Under the four switches of a joystick, something must close them in and carry the replaceable stop that limits the stick. It lies against the switches' lower faces, 20.3 mm below the stick's pivot, and is held at four points 27.5 mm from the axis, on x and y, by 2.9 mm tapping screws with 80 degree countersunk heads. The stop lies flat against its underside and is held by M3 screws at (-15.7, 2.3) and (19.3, 8.5) from the axis, pushing sideways with up to 198 N. Round each of these screws its upper face has a seat, 5.0 mm wide and 1.4 mm deep, to locate it. A 12 mm round nose passes through and leans 10 degrees to each side; with the stop removed, the nose must still be held before about 12 degrees toward any switch. We build 60,000 a year, for indoor use.

A flat piece with threads and a hard edge suits pressed steel: DC01, 1.9 mm thick and 63.5 mm square, made in a progressive die and zinc plated.

The sheet alone is too thin for a full M3 thread. Two collars are drawn down 1.3 mm, which gives 3.2 mm of thread, more than one diameter. Their 4.9 mm outsides also act as dowels, so the sideways push doesn't rest on the screws' clearance. The countersinks, 5.7 mm wide, keep the heads out of the stop's way.

The window is a 21 mm square with 7 mm corners. At 10 degrees the nose reaches 10.0 mm from the axis at the plate's lower face, so it clears the 10.5 mm edge. With the stop off it touches at about 11 degrees, before a switch bottoms.

The part in CadQuery (millimetres):

```python
"""Guide plate. It shuts the switches in; its two collars, tapped M3, are the dowels of the restrictor, the replaceable stop.

z = 0 is the plate's lower face, 22.2 mm below the stick's pivot; the collars point down.
"""

import math

import cadquery as cq

POST_AT = 27.5
GUIDE_W, GUIDE_R, GUIDE_T = 63.5, 6, 1.9        # 14 gauge
WINDOW_W, WINDOW_R = 21, 7      # with the restrictor off it stops the nose before a switch bottoms
GUIDE_SINK_D, GUIDE_SINK_HOLE, GUIDE_SINK_CONE = 5.7, 3.5, 80       # for DIN 7982 ST2.9 heads
GATE_AT = 15.5              # from the stick's axis to the centre of the restrictor's ring of three screw holes; two fall on this plate
GATE_SCREW_AT, GATE_SCREW_SKEW = 20.5, 10       # the skew lets the restrictor fit one way up only
GATE_SCREW_D = 3
THREAD_COLLAR_H = 1.3
THREAD_COLLAR_D = GATE_SCREW_D + GUIDE_T
POSTS = [(POST_AT, 0), (0, POST_AT), (-POST_AT, 0), (0, -POST_AT)]
GATE_HOLES = [
    (GATE_SCREW_AT * math.cos(math.radians(a)), GATE_SCREW_AT * math.sin(math.radians(a)))
    for a in (90 + GATE_SCREW_SKEW + i * 120 for i in range(3))
]
GATE_SCREWS = [(x, y + GATE_AT) for x, y in GATE_HOLES[1:]]


window = cq.Workplane("XY").rect(WINDOW_W, WINDOW_W).extrude(GUIDE_T).edges("|Z").fillet(WINDOW_R)
collars = cq.Workplane("XY").pushPoints(GATE_SCREWS).circle(THREAD_COLLAR_D / 2).extrude(-THREAD_COLLAR_H)

guide = (
    cq.Workplane("XY")
    .rect(GUIDE_W, GUIDE_W)
    .extrude(GUIDE_T)
    .edges("|Z")
    .fillet(GUIDE_R)
    .cut(window)
    .faces("<Z")
    .workplane(origin=(0, 0, 0))
    .pushPoints(POSTS)
    .cskHole(GUIDE_SINK_HOLE, GUIDE_SINK_D, GUIDE_SINK_CONE)
    .union(collars)
    .faces(">Z")
    .workplane(origin=(0, 0, 0))
    .pushPoints(GATE_SCREWS)
    .hole(GATE_SCREW_D)
)

result = guide
```
